We need the piece that holds a small gearmotor in line with a worm shaft and leaves room for their coupling.

Datum: the worm housing's face, on the worm's axis. The housing has a 15 mm bearing bore; the bearing and its shim begin 2 mm inside, and your piece must hold them in. The worm's 6 mm shaft stands 14.5 mm out. Four M3 threads in the face lie at ±9 mm across and ±14 mm up.

The gearhead is 38 mm square, with an 18 mm pilot, four M3 on 31 × 31 mm and a 19 mm shaft. The shafts must not touch. The coupling is 16 × 19 mm, and its two set screws, 11 mm apart, must be reached from the side. A connector stay fixes to one side edge by two M3, 7 mm apart in height.

The worm can push out with 125 N when the drive's clutch slips. 200 a year.

Alignment and thrust decide this piece. It is one milled block of 6061-T6, so only one joint lies between the motor's pilot and the worm's bearing bore.

A 14.96 mm spigot, 2 mm long, enters the 15 mm bore. It centres the piece and backs the bearing shim against the 125 N thrust, which four long M3 screws carry into the housing. Their heads sink into the motor face so that the gearhead seats flat.

The length is 36.5 mm: 14.5 mm of worm shaft, 19 mm of motor shaft and a 3 mm gap. The body is only 26 × 36 mm; a 7 mm end plate widens to 40 × 38 mm for the gearhead's threads and, on its edge, the stay's.

A 23 × 21 mm window runs right through from side to side. It clears the 16 mm coupling and shows both its set screws.

CAD program (build123d, mm):

```python
"""Coupling housing. Stands off the worm housing along -x and carries the swing motor."""

from build123d import *

LEAD_IN = 0.3
SLIP = 0.02
LEFT = (-1, 0, 0)
RIGHT = (1, 0, 0)
BACK = (0, 1, 0)
PITCH = {2: 0.4, 3: 0.5, 4: 0.7, 5: 0.8, 6: 1, 8: 1.25}
CLEARANCE = {2: 2.4, 3: 3.4, 4: 4.5, 5: 5.5, 6: 6.6}
COUNTERBORE = {3: 6, 4: 8, 5: 9, 6: 11}
POINT = 0.3  # height of a 118 degree drill point, in diameters
REAMING = 0.15  # left on the diameter by the drill
B696 = (6, 15, 5, 8.9)
HOUSING_LEFT = -29
WORM_Z = -104.5
LANTERN_L, LANTERN_W, LANTERN_H, LANTERN_PLATE, LANTERN_PLATE_W = 36.5, 26, 36, 7, 40
WINDOW_L, WINDOW_H, WINDOW_R, WINDOW_AT = 23, 21, 4.5, -15.5
LANTERN_SCREWS = [(y, z) for y in (-9, 9) for z in (-14, 14)]
SPIGOT_L, SPIGOT_BORE = 2, 10
MOTOR_FACE = HOUSING_LEFT - LANTERN_L
STAY_SCREWS = [(MOTOR_FACE + LANTERN_PLATE / 2, WORM_Z + z) for z in (-3.5, 3.5)]  # x, z
GEARHEAD = 38
GEARHEAD_HOLES = 31
PILOT_D = 18
MOTOR_SCREWS = [(x * GEARHEAD_HOLES / 2, y * GEARHEAD_HOLES / 2) for y in (-1, 1) for x in (-1, 1)]


def into(points, way):
    """Places for screws, pins or cutters that go in along way."""
    return [Location(Plane(point, z_dir=-Vector(way))) for point in points]


def round_body(profile):
    """A solid of revolution from (diameter, z) along its outside."""
    rim = [(d / 2, 0, z) for d, z in profile if d]
    return Solid.revolve(Face(Wire.make_polygon([(0, 0, profile[0][1]), *rim, (0, 0, profile[-1][1])])), 360, Axis.Z)


def hole(points, way, *profile):
    """Round holes, from (diameter, depth) along their wall."""
    with Locations(*into(points, way)):
        add(round_body([(d, -depth) for d, depth in profile]), mode=Mode.SUBTRACT)


def drill(points, way, d, depth, blind=False):
    hole(points, way, (d, 0), (d, depth), (0, depth + POINT * d * blind))


def tap(points, way, d, depth, blind=True):
    core, drilled = d - PITCH[d], depth + 3 * PITCH[d]
    hole(points, way, (d, 0), (d, depth), *([(core, depth), (core, drilled), (0, drilled + POINT * core)] if blind else []))


def ream(points, way, d, depth, blind=False):
    core, drilled = d - REAMING, depth + 1
    hole(points, way, (d + 2 * LEAD_IN, 0), (d, LEAD_IN), (d, depth), *([(core, depth), (core, drilled), (0, drilled + POINT * core)] if blind else []))


def counterbore(points, way, d, depth, seat=None):
    seat = seat or d + 0.5
    hole(points, way, (COUNTERBORE[d], 0), (COUNTERBORE[d], seat), (CLEARANCE[d], seat), (CLEARANCE[d], depth))


def slab(x0, x1, y0, y1, z0, z1, mode=Mode.ADD):
    with Locations((x0, y0, z0)):
        Box(x1 - x0, y1 - y0, z1 - z0, align=Align.MIN, mode=mode)


with BuildPart() as lantern:
    slab(-LANTERN_L, 0, -LANTERN_W / 2, LANTERN_W / 2, -LANTERN_H / 2, LANTERN_H / 2)
    slab(-LANTERN_L, LANTERN_PLATE - LANTERN_L, -LANTERN_PLATE_W / 2, LANTERN_PLATE_W / 2, -GEARHEAD / 2, GEARHEAD / 2)
    with BuildSketch(Plane.YZ):  # the spigot holds the worm's near bearing
        Circle((B696[1] - 2 * SLIP) / 2)
    extrude(amount=SPIGOT_L)
    chamfer(lantern.faces().sort_by(Axis.X)[-1].edges(), LEAD_IN)
    with BuildSketch(Plane.XZ):  # window for the coupling's screws
        with Locations((WINDOW_AT, 0)):
            RectangleRounded(WINDOW_L, WINDOW_H, WINDOW_R)
    extrude(amount=LANTERN_W / 2, both=True, mode=Mode.SUBTRACT)
    ream([(-LANTERN_L, 0, 0)], RIGHT, PILOT_D, LANTERN_L + WINDOW_AT)
    drill([(SPIGOT_L, 0, 0)], LEFT, SPIGOT_BORE, SPIGOT_L - WINDOW_AT)
    counterbore([(-LANTERN_L, y, z) for y, z in LANTERN_SCREWS], RIGHT, 3, LANTERN_L)
    tap([(-LANTERN_L, y, z) for y, z in MOTOR_SCREWS], RIGHT, 3, LANTERN_PLATE, blind=False)
    tap([(x - HOUSING_LEFT, -LANTERN_PLATE_W / 2, z - WORM_Z) for x, z in STAY_SCREWS], BACK, 3, 7)

result = lantern.part
```
